A cup carrier runs across the front of an ice cream kiosk on a size 15 profile rail. Design the beam under the rail.

Datum: mid-length of the rail on its seat.

- The rail is 910 long, with 15 M4 screws at 60 pitch.
- Polyurethane stops with M4 studs stand in line with it at ±463.2.
- Two steel feet bear on a vertical plane 20 mm behind the rail's centre line. At each end they have M5 screws at 448 along, 10 and 30 below the seat, and at 466 along, 20 below.
- Keep within ±485 mm along the rail and 60 mm below the seat.

The carrier weighs 5.3 kg with a filled cup. Someone may also pull the cup holder's edge down with 100 N, 152 mm to the side of the rail. The beam may let that edge move 0.5 mm at most then. Drips of ice cream and wet cloths are normal. We build 200 a year.

The side pull twists the beam as well as bending it, so I want a closed section. Square aluminium tube 40 x 40 x 5 gives both, puts a flat face under the rail and another at the feet's plane, and needs only sawing to 950 mm, drilling in a jig and tapping.

Bending: 152 N at mid-span between feet 896 mm apart sags 152 x 896³ / (48 x 69,000 x 136,700) = 0.24 mm, with the tube's rounded corners taken off.

Twist: 15.2 N m turns the middle by 0.0006 rad, which moves the holder's edge 0.09 mm. An open channel of the same size would let it drop about 4 mm.

The 5 mm wall also takes the threads directly: M4 gets seven turns and M5 six, so no nuts are needed inside the tube. The top face has 17 M4 holes, 15 for the rail and two for the stops. The rear face has three M5 holes at each end. Alloy 6061-T6 stands the wet cloths.

The model, in CadQuery:

```python
"""Beam, lying along z. The origin is at mid-length on the tube's axis, 20 below the rail's seat; the rail is on +y, the feet are on +x."""

import cadquery as cq

BOTH = (-1, 1)
TRAVEL = 425
BEAM = 40
BEAM_WALL = 5
BEAM_L = 950
BEAM_Z = 340
RAIL_PITCH = 60
RUNNER_L = 61.4
X_RAIL_HOLES = 15
BUFFER_X = TRAVEL + RUNNER_L / 2 + 7.5
FOOT_BOLTS = [(448, 310), (448, 330), (466, 320)]


def square_tube(w, h, wall, r, length):
    """A sawn length of box section, from z = 0."""
    bore = (
        cq.Workplane("XY")
        .rect(w - 2 * wall, h - 2 * wall)
        .extrude(length)
        .edges("|Z")
        .fillet(r - wall)
    )
    return cq.Workplane("XY").rect(w, h).extrude(length).edges("|Z").fillet(r).cut(bore)


def rail_holes(count):
    return [(k - (count - 1) / 2) * RAIL_PITCH for k in range(count)]


beam = square_tube(BEAM, BEAM, BEAM_WALL, BEAM_WALL + 0.5, BEAM_L).translate((0, 0, -BEAM_L / 2))

rail_bolts = (
    cq.Workplane("XZ", origin=(0, BEAM / 2, 0))
    .pushPoints([(0, x) for x in (*rail_holes(X_RAIL_HOLES), -BUFFER_X, BUFFER_X)])
    .circle(4 / 2)
    .extrude(BEAM_WALL)
)
foot_bolts = (
    cq.Workplane("YZ", origin=(BEAM / 2, 0, 0))
    .pushPoints([(z - BEAM_Z + BEAM / 2, s * x) for s in BOTH for x, z in FOOT_BOLTS])
    .circle(5 / 2)
    .extrude(-BEAM_WALL)
)

result = beam.cut(rail_bolts).cut(foot_bolts)
```
